A robot's forearm is balanced from a lever behind the shoulder, and this weight hangs on the lever's near side. Sizes are back from the shoulder axis, up from it, and out from the lever's middle plane. With the lever level, the weight must give at least 1.1 kN m. The lever offers a machined face 80 mm out, from 172 mm up to its top edge and back to about 1,005 mm; its cheek is 35 mm thick and can be reached from inside. As the lever swings 30° down, it passes a fixed bracket that fills the strip from 88 to 222 mm out, as far as 800 mm from the axis. Fitters hang the weight with a hoist. It lives in dust and spray, and the yearly need is 120.

Weight is the whole job, so the part is solid cast steel, which is denser than iron. It comes to about 145 kg centred some 875 mm back: 145 × 9.81 × 0.875 = 1.2 kN m.

The bracket's strip rules out a slab flat on the lever. The main lobe lies outside it, from about 250 to 460 mm out. A thick bar joins it to the lever, starting 862 mm back and so beyond the bracket's reach.

The bar's end is milled and takes three M20 screws from inside the lever's cheek. Two 16 mm dowels set its place but can't hold it: its centre lies some 240 mm out from the lever's face, and they reach in only 20 mm. The hoist must carry it until all three screws are tight.

An M20 thread on top takes a lifting eye. It lies over the weight's centre, 875 mm back and 320 mm out, so the weight hangs level. The rough top is nearly level there, and a milled seat 45 mm across is sunk 3 to 7 mm into it, so that the eye's collar lies flat. The thread runs straight down from the seat, 35 mm deep. Some 75 mm further forward the rough face slopes 20°: without a seat the collar couldn't lie flat there and the eye's shank would bend, and the weight would hang with its back end about 30° down. A blind cored hole in the underside, 70 mm across at its mouth and 56 mm at its floor, takes a bar for turning the casting while the hoist carries it. The weight must never be lifted by that bar, as it can slide off. Small ears with 10 mm holes hold the rough casting on the machine.

CAD program (FreeCAD, mm):

```python
"""Near weight."""

import math
import FreeCAD as App
import Part
from FreeCAD import Vector

DOWN = Vector(0, 0, -1)
NEAR = Vector(0, -1, 0)
FAR = Vector(0, 1, 0)
STOCK = 3  # on each machined face of a casting
DRAFT = 1.5
DOWEL_PLAY = 0.1
PITCHES = {3: 0.5, 4: 0.7, 5: 0.8, 6: 1, 8: 1.25, 10: 1.5, 12: 1.75, 16: 2, 20: 2.5, 24: 3}


def on_y(points, y):
    return [Vector(x, y, z) for x, z in points]


def rounded(corners, inset=0):
    """A wire through corners (point, radius); the inset moves its rounded outline inwards."""
    runs = []
    for k, (here, radius) in enumerate(corners):
        if not radius:
            runs.append([here])
            continue
        back = (corners[k - 1][0] - here).normalize()
        ahead = (corners[(k + 1) % len(corners)][0] - here).normalize()
        half = back.getAngle(ahead) / 2
        leg = radius / math.tan(half)
        centre = here + (back + ahead).normalize() * (radius / math.sin(half))
        runs.append([centre + (p - centre).normalize() * (radius - inset) for p in (here + back * leg, here, here + ahead * leg)])
    edges = []
    for run, following in zip(runs, runs[1:] + runs[:1]):
        if len(run) == 3:
            edges.append(Part.Arc(*run).toShape())
        edges.append(Part.LineSegment(run[-1], following[0]).toShape())
    return Part.Wire(edges)


def prism(corners, start, end, draft):
    """A profile of corners (x, z, radius), drawn out along y from start to end; it shrinks on the way."""
    inset = abs(end - start) * math.tan(math.radians(draft))
    rim = rounded([(Vector(x, start, z), r) for x, z, r in corners])
    smaller = rounded([(Vector(x, end, z), r) for x, z, r in corners], inset)
    return Part.makeLoft([rim, smaller], True, True)


def drilled(spots, way, d, depth):
    """Flat-ended holes that go in along way, with the tools standing 1 out of the work."""
    return [Part.makeCylinder(d / 2, depth + 1, spot - way, way) for spot in spots]


def tapped(spots, way, size, depth):
    pitch = PITCHES[size]
    return drilled(spots, way, round(size - pitch, 1), depth + 2 * pitch) + drilled(spots, way, size, depth)


CHEEK_OUT = 80
NEAR_WEIGHT_SCREWS = [(890, 238), (965, 238), (890, 312)]
WEIGHT_DOWELS, WEIGHT_DOWEL = [(890, 275), (945, 204)], (16, 40)  # the spots, then the dowel's diameter and length
LOBE = [(648, 256, 35), (738, 0, 45), (1040, 158, 35), (1032, 326, 30), (862, 334, 60)]
LOBE_Y, LOBE_WIDEST, LOBE_ROUND = (-252, -460), -264, 26
# along its outer top edge
FACET_WAY = (NEAR + Vector(math.cos(math.radians(110)), 0, math.sin(math.radians(110)))).normalize()
FACET_AT = Vector(755, LOBE_Y[1], 295) - FACET_WAY * 22
LOBE_BEVEL = [(-230, 262, 0), (-230, -20, 0), (-440, -20, 0), (-425, 20, 200), (-262, 236, 100)]  # in y and z: the inner edge is eased for the fixed bracket
BAR = [(862, 180, 14), (1022, 176, 24), (1018, 330, 24), (862, 362, 14)]
LIFTING_BAR_D = 56
NEAR_BAR_AT, NEAR_BAR_WAY, NEAR_BAR_DEPTH = Vector(945, -356, 108), Vector(-0.46, 0, 0.89).normalize(), 135  # in the underside
NEAR_EARS = [(1014, 131), (1051, 200), (1047, 280)]
EAR_R, EAR_HALF = 24, 10


def clamping_ears(spots, y):
    """Ears with their draft on each side of the parting at y."""
    tip_r = EAR_R - EAR_HALF * math.tan(math.radians(3))
    ears = []
    for spot in on_y(spots, y):
        near, far = [Part.makeCone(EAR_R, tip_r, EAR_HALF, spot, way) for way in (NEAR, FAR)]
        ears.append(near.fuse(far).removeSplitter())
    return ears


def ear_holes(spots, y):
    return drilled(on_y(spots, y + EAR_HALF), NEAR, 10, 2 * EAR_HALF + 2)


def lobe_bevel():
    sections = []
    for x, shift in ((630, -8), (860, 60), (1060, 130)):
        sections.append(rounded([(Vector(x, y + shift, z), r) for y, z, r in LOBE_BEVEL]))
    return Part.makeLoft(sections, True, True)


def near_bar_hole():
    hole = Part.makeCone(LIFTING_BAR_D / 2 + 8, LIFTING_BAR_D / 2, NEAR_BAR_DEPTH + 20, NEAR_BAR_AT - NEAR_BAR_WAY * 20, NEAR_BAR_WAY)
    end = NEAR_BAR_AT + NEAR_BAR_WAY * NEAR_BAR_DEPTH
    return hole.makeFillet(12, [e for e in hole.Edges if (e.CenterOfMass - end).Length < 0.01])


def near_weight_body():
    inner, outer = [prism(LOBE, LOBE_WIDEST, y, DRAFT) for y in LOBE_Y]
    body = inner.fuse(outer).removeSplitter()
    body = body.makeFillet(LOBE_ROUND, [e for e in body.Edges if abs(e.CenterOfMass.y - LOBE_Y[1]) < 0.01])
    body = body.cut(Part.makeCylinder(1000, 1000, FACET_AT, FACET_WAY))
    body = body.fuse(prism(BAR, LOBE_WIDEST - 6, -CHEEK_OUT + STOCK, DRAFT)).removeSplitter()
    for ear in clamping_ears(NEAR_EARS, LOBE_WIDEST):
        body = body.fuse(ear)
    return body.removeSplitter()


LEVER_FACE = Part.makeBox(180, STOCK + 1, 204, Vector(940 - 180 / 2, -CHEEK_OUT, 268 - 204 / 2))
NEAR_WEIGHT_HOLES = [
    ear_holes(NEAR_EARS, LOBE_WIDEST),
    tapped(on_y(NEAR_WEIGHT_SCREWS, -CHEEK_OUT), NEAR, 20, 34),  # lever screws
    drilled(on_y(WEIGHT_DOWELS, -CHEEK_OUT), NEAR, WEIGHT_DOWEL[0] + DOWEL_PLAY, WEIGHT_DOWEL[1] / 2 + 3),  # the dowels slide in these
    drilled([Vector(875, -320, 334)], DOWN, 45, 8),  # lifting eye seat, over the weight's centre; its floor lies at least 3 under the rough top
    tapped([Vector(875, -320, 326)], DOWN, 20, 35),  # lifting eye
]

weight = near_weight_body()
weight = weight.cut(lobe_bevel())
weight = weight.cut(near_bar_hole())
weight = weight.cut(LEVER_FACE)
for holes in NEAR_WEIGHT_HOLES:
    for hole in holes:
        weight = weight.cut(hole)

result = weight.removeSplitter()
Part.show(result)
```
